On each folding arm of a spraying drone, a hand lever that locks the arm turns on a pin 7.9 mm in diameter between the two cheeks of a fork. The cheeks are 56 mm apart and the lever is 28.8 mm wide over its sides, so it must be kept in the middle by something on the pin at each end. The lever is swung a few times a day, wet and gritty, and nobody will grease it. Only its own weight and a sideways push of the hand load these pieces. With eight on each aircraft, 16,000 are used a year.

Half of what the lever leaves free is (56 − 28.8) / 2 = 13.6 mm. A plain sleeve 13.5 mm long fills it but for 0.1 mm of play, so the lever stays centred and never binds.

Acetal slides dry on metal and hardly swells in water. A metal sleeve would rub through the coatings of lever and fork. The bore of 8.2 mm slips over the pin with 0.3 mm to spare, which lets grit wash out. The outside is 12 mm, so each end bears on a ring 1.9 mm wide, plenty for a hand's push.

There is no collar or chamfer, so it can go in either way round. A lathe drills, turns and parts it from bar in one clamping, without a mould.

CAD program (CadQuery, mm):

```python
"""Lever spacer."""

import cadquery as cq

FORK_GAP = 56
LEVER_PIN_D = 8
LEVER_T = 2
LEVER_GAP = 24.8

SPACER_D, SPACER_L = 12, (FORK_GAP - LEVER_GAP) / 2 - LEVER_T - 0.1

result = (
    cq.Workplane("XY")
    .circle(SPACER_D / 2)
    .circle(LEVER_PIN_D / 2 + 0.1)
    .extrude(SPACER_L)
)
```
